A drone's rear arm folds about this fixed post. Datum: hinge axis z; z = 0 lies 0.3 mm below the wide end of the arm's seat; x halfway between the arm's open and folded positions.

- Foot at z -10, on the shell. Three 2.7 mm holes come up from below, on R8 at 60, 180 and 300 degrees from x.
- The arm's ring has a conical seat from z 0.3 to 8.3, 20 degrees to the axis, in line with R9.3 at z 0.
- A 5 mm bolt pulls up with 300 N. Its head, 8 mm wide, bears at z 5.6.
- The arm turns 65 degrees each way from x. Its stop tooth, opposite the arm, spans 80 degrees, R9.35 to 11.5, down to z -4.7. Both ends of travel need a stop.
- Thrust tilts the arm with 2.1 N m and presses it on the open stop with 0.9 N m.
- Four wires, up to 1.5 mm thick, pass from the arm down through the foot in every position. A rubber grommet, 11 mm across and potted round them, lines their way up to z 0.4.
- Rain; 2,000 a year.

Nearly everything here is round about one axis, so I turn the post from 6061-T6 and mill the rest. Hard anodising protects the cone on which the arm turns.

The collar is 23 mm across and the cone 8 mm high. An 11 mm bore takes the wires in their grommet and ends at z 5.6, leaving a 2.4 mm roof for the bolt's head. A window from z 0 to 5 opens the whole side toward x, so the wires enter at either end of travel. The grommet's lip stands 0.4 mm above the window's sill and keeps them off the metal. The half ring left beside it has about 40 mm². With the off-centre clamp and the arm's tilting moment I reckon on some 90 MPa, a third of yield.

The stop is a rebate 5 mm deep over 210 degrees: 130 of travel plus 80 of tooth. Its end faces carry about 90 N on 10 mm². The cutter runs in deeper beside each, to leave it flat.

Three M2.5 threads in the foot end just under the rebate. A shallow groove runs round the collar.

The part in CadQuery (millimetres):

```python
"""Rear post."""

import math
import cadquery as cq

PITCH = {1.6: 0.35, 2: 0.4, 2.5: 0.45, 3: 0.5}


def tan(degrees):
    return math.tan(math.radians(degrees))


def polar(radius, degrees):
    return radius * math.cos(math.radians(degrees)), radius * math.sin(math.radians(degrees))


REAR_HINGE, REAR_MOTOR, REAR_STOWED = (46, 58, 91.5), (225, 160, 96), (0.01, -1, 0.045)
RAKE = 18  # between the tube and the plane square to its hinge
COLLAR_R, COLLAR_H = 11.5, 10
CONE_R, CONE_H, CONE_ANGLE = 9.3, 8, 20
POST_BORE, POST_ROOF, POST_SCREWS = 11, 5.6, [polar(8, a) for a in (60, 180, 300)]
WIRE_WINDOW_X = -0.5
WIRE_WINDOW_H = 5
TOOTH_ARC = 80
REBATE_R = 9.1
REBATE_DEPTH = 5
REBATE_RUNOUT = 3.2
BOLT_D = 5


def turned(profile):
    """A body of revolution about Z from (radius, z) corners."""
    return cq.Workplane("XZ").polyline(profile).close().revolve(360, (0, 0, 0), (0, 1, 0))


def tapped(size, thread, spare=2):
    """The cutter of a tapped hole, from its mouth at the origin up along Z."""
    r, depth = round(size - PITCH[size], 2) / 2, thread + spare * PITCH[size]
    return turned([(0, 0), (size / 2, 0), (size / 2, thread), (r, thread), (r, depth), (0, depth + 0.6 * r)])


def arm_sweep(hinge, motor, stowed):
    """The turn of an arm about its hinge, which makes the same angle with the open and with the stowed tube."""
    out, stowed = (cq.Vector(*motor) - cq.Vector(*hinge)).normalized(), cq.Vector(*stowed).normalized()
    middle, normal = (out + stowed).normalized(), out.cross(stowed).normalized()
    sense = 1 if normal.z > 0 else -1
    lean = math.sin(math.radians(RAKE)) / middle.dot(out)
    axis = middle * lean + normal * (sense * math.sqrt(1 - lean ** 2))
    hinge_x = out - axis * axis.dot(out)
    post_x = middle - axis * axis.dot(middle)
    return 2 * math.degrees(hinge_x.getAngle(post_x))


def cone_radius(z):
    return CONE_R - z * tan(CONE_ANGLE)


low, high, root = (-6.5, -5.5, COLLAR_R - 0.6)  # from, to, root radius
POST_GROOVE = [(COLLAR_R, high), (root, high), (root, low), (COLLAR_R, low)]
POST_PROFILE = [(cone_radius(CONE_H) - 0.4, CONE_H), (cone_radius(CONE_H - 0.5), CONE_H - 0.5), (CONE_R, 0), (COLLAR_R - 0.3, 0), (COLLAR_R, -0.3), *POST_GROOVE, (COLLAR_R, -COLLAR_H)]


def sector(arc):
    """A fan about -X, from the hinge's axis out past the collar."""
    return [(0, 0), *[polar(40, 180 + arc * k / 4) for k in range(-2, 3)]]


def stop_rebate(sweep):
    """The arc in the collar in which the knuckle's tooth runs. Its ends are the arm's two stops, and the cutter runs in deeper beside each to leave it flat."""
    arc, r = sweep + TOOTH_ARC, REBATE_RUNOUT / 2
    floor = cq.Workplane("XY", origin=(0, 0, -REBATE_DEPTH))
    fan = floor.polyline(sector(arc)).close().extrude(20)
    rebate = floor.circle(COLLAR_R + 6).circle(REBATE_R).extrude(20).intersect(fan)
    for side in (1, -1):
        runout = floor.center(REBATE_R + 0.9, side * r).slot2D(2 + REBATE_RUNOUT, REBATE_RUNOUT).extrude(20)
        rebate = rebate.union(runout.rotate((0, 0, 0), (0, 0, 1), side * (180 - arc / 2)))
    return rebate


sweep = arm_sweep(REAR_HINGE, REAR_MOTOR, REAR_STOWED)

wire_window = cq.Workplane("XY").box(20, 30, WIRE_WINDOW_H, centered=(False, True, False)).translate((WIRE_WINDOW_X, 0, 0))

post = (
    turned([(0, CONE_H), *POST_PROFILE, (0, -COLLAR_H)])
    .faces("<Z").workplane(origin=(0, 0, -COLLAR_H)).hole(POST_BORE, COLLAR_H + POST_ROOF)
    .faces(">Z").workplane(origin=(0, 0, CONE_H)).hole(BOLT_D + 0.2)
    .cut(wire_window)
    .cut(stop_rebate(sweep))
)
for x, y in POST_SCREWS:
    post = post.cut(tapped(2.5, 4.2, spare=1).translate((x, y, -COLLAR_H)))  # end under the stop rebate

result = post
```
